Two arches over a diving camera vehicle carry its floats and its tether guide, and this is the level top member of each. Its legs are aluminium box tubes, 25 mm wide fore and aft, 20 mm deep and 2 mm in the wall, which lean in 24° from upright and whose centre lines meet the beam's 94.5 mm either side of the middle. M5 bolts come down from above at the middle, through a guide foot 28 mm wide, and at 56 mm each side, through float feet 70 mm wide; the worst haul pulls the middle bolt up with 615 N, no air may stay trapped under water, and four beams are needed a year.

The beam continues its legs, so it is the same 25 x 20 x 2 mm box tube in 6063-T6, which welds to them. Legs at 24° from upright meet a level beam at 114°. Both are therefore mitred at 33°, and the beam is 202 mm long along its top.

Taken as simply supported, it sees 615 x 189 / 4 = 29 N m. At the middle bolt hole this gives about 40 MPa, roughly a quarter of the tube's yield strength.

No spanner reaches inside a closed tube, so the three bolts go into rivet nuts. Their 7.1 mm holes are countersunk to 8 mm, and the heads lie flush under the feet.

Air would collect below the top wall, 63 cm³ of it in the beam alone. Two 4 mm vents let it out. They sit at 17.5 mm from the middle, in the gap between the guide foot, which ends at 14 mm, and the float feet, which begin at 21 mm.

The model, in build123d:

```python
"""Arch beam."""

from math import cos, radians, sin, tan
from build123d import *

SIDES = (-1, 1)  # port, starboard; the nose points to -x
LEAN = 24
PLATE_T, SKID_Y = 12, 198
ARCH_TOP = 272
ARCH_W = 25
ARCH_D = 20
ARCH_WALL = 2
ARCH_R = 2
RIVNUT_D = 7.1
RIVNUT_HEAD = 8
VENT_D, VENT_Y = 4, 17.5  # let the air out of the arches
FLOAT_Y = 56
SIN, COS, TAN = sin(radians(LEAN)), cos(radians(LEAN)), tan(radians(LEAN))
SKID_Z = PLATE_T * SIN


def plate_y(z, out=0):
    """Half the width at height z, at a distance out from the outer faces of the vehicle's two leaning side plates, against which the legs lie."""
    return SKID_Y - (z - SKID_Z) * TAN + out / COS


MITRE = (90 - LEAN) / 2
BEAM_Z = ARCH_TOP - ARCH_D / 2
BEAM_HALF = plate_y(BEAM_Z, ARCH_D / 2)


def box_tube():
    with BuildSketch(Plane.XZ, mode=Mode.PRIVATE) as section:
        RectangleRounded(ARCH_W, ARCH_D, ARCH_R)
        Rectangle(ARCH_W - 2 * ARCH_WALL, ARCH_D - 2 * ARCH_WALL, mode=Mode.SUBTRACT)
    return section.sketch


with BuildPart() as beam:
    extrude(box_tube(), BEAM_HALF + ARCH_D, both=True)
    for side in SIDES:
        split(bisect_by=Plane((0, side * BEAM_HALF, 0), z_dir=(0, side * cos(radians(MITRE)), -sin(radians(MITRE)))), keep=Keep.BOTTOM)
    with Locations((0, 0, ARCH_D / 2)):
        with GridLocations(0, FLOAT_Y, 1, 3):
            CounterSinkHole(RIVNUT_D / 2, RIVNUT_HEAD / 2, 2 * ARCH_WALL, 90)
        with GridLocations(0, 2 * VENT_Y, 1, 2):
            Hole(VENT_D / 2, 2 * ARCH_WALL)

result = beam.part
```
